This is the only moving piece of a pump's non-return valve, apart from its spring. Water lifts it off a flat seat, and spring and back pressure shut it again. Heights are from the seat's face (mm).

Neighbours and duty:
- Seat: 11 bore, flat out to 14.8 across
- Four guide legs round it, at least 15.0 across over the whole travel
- A fixed post, about 7 across, ends 5.7 above the seat and stops the lift, which should be 2.5
- Spring 9.6 outside and 8.4 inside, with its far end 10.3 above the seat and a fitted length of about 8; it must stay centred
- Shut against 152 bar
- 1,725 cycles a minute in water up to 60 °C
- 36,000 a year, at low cost

A stamped disc is the cheapest thing that can be flat and hard-wearing, so it is 304 stainless, blanked, embossed and then lapped on the sealing side.

Thickness comes from the pressure over the open bore. As a plate resting on the bore's edge, 2.4 mm thick, it sees about 1.24 x 15.2 x (5.5 / 2.4)² = 99 MPa, which 304 carries with room to spare.

At 14.6 mm across it laps the seat by 1.8 mm all round and still slides between the guide legs.

The centre is pressed up by 0.8 mm. That one feature does two jobs. It makes a boss about 8 mm across that keeps the spring centred, and its top, 3.2 mm above the seat, meets the post after 5.7 - 3.2 = 2.5 mm of lift.

The model, in FreeCAD:

```python
"""Valve disc."""

import math

import FreeCAD as App
import Part
from FreeCAD import Vector

DISC_D = 14.6
DISC_T = 2.4
LAP = 0.1
DISC_PILOT_D = 8
DISC_PILOT_H = 0.8

sheet = DISC_T + LAP
rim = DISC_D / 2

# Each bend has one centre for both sides of the sheet
r_in = 1.5
r_out = r_in + sheet
slope = math.atan2(DISC_PILOT_H, 2.5 - 0.6)
s, c = math.sin(slope), math.cos(slope)
sm, cm = math.sin(slope / 2), math.cos(slope / 2)
x1 = DISC_PILOT_D / 2 - 2.5 - r_in * math.tan(slope / 2)
z1 = DISC_PILOT_H - LAP - r_in
x2 = DISC_PILOT_D / 2 - 0.6 + r_out * math.tan(slope / 2)
z2 = r_out - LAP


def line(xa, za, xb, zb):
    return Part.LineSegment(Vector(xa, 0, za), Vector(xb, 0, zb)).toShape()


def arc(xa, za, xm, zm, xb, zb):
    return Part.Arc(Vector(xa, 0, za), Vector(xm, 0, zm), Vector(xb, 0, zb)).toShape()


# As pressed, before its sealing face is lapped.
profile = Part.Wire([
    line(0, z1 + r_in, x1, z1 + r_in),
    arc(x1, z1 + r_in, x1 + r_in * sm, z1 + r_in * cm, x1 + r_in * s, z1 + r_in * c),
    line(x1 + r_in * s, z1 + r_in * c, x2 - r_out * s, z2 - r_out * c),
    arc(x2 - r_out * s, z2 - r_out * c, x2 - r_out * sm, z2 - r_out * cm, x2, z2 - r_out),
    line(x2, z2 - r_out, rim, z2 - r_out),
    line(rim, z2 - r_out, rim, z2 - r_in),
    line(rim, z2 - r_in, x2, z2 - r_in),
    arc(x2, z2 - r_in, x2 - r_in * sm, z2 - r_in * cm, x2 - r_in * s, z2 - r_in * c),
    line(x2 - r_in * s, z2 - r_in * c, x1 + r_out * s, z1 + r_out * c),
    arc(x1 + r_out * s, z1 + r_out * c, x1 + r_out * sm, z1 + r_out * cm, x1, z1 + r_out),
    line(x1, z1 + r_out, 0, z1 + r_out),
    line(0, z1 + r_out, 0, z1 + r_in),
])
disc = Part.Face(profile).revolve(Vector(0, 0, 0), Vector(0, 0, 1), 360)

# Lap the sealing face flat at z = 0
lapped = Part.makeBox(2 * DISC_D, 2 * DISC_D, 1, Vector(-DISC_D, -DISC_D, -1))

result = disc.cut(lapped)
Part.show(result)
```
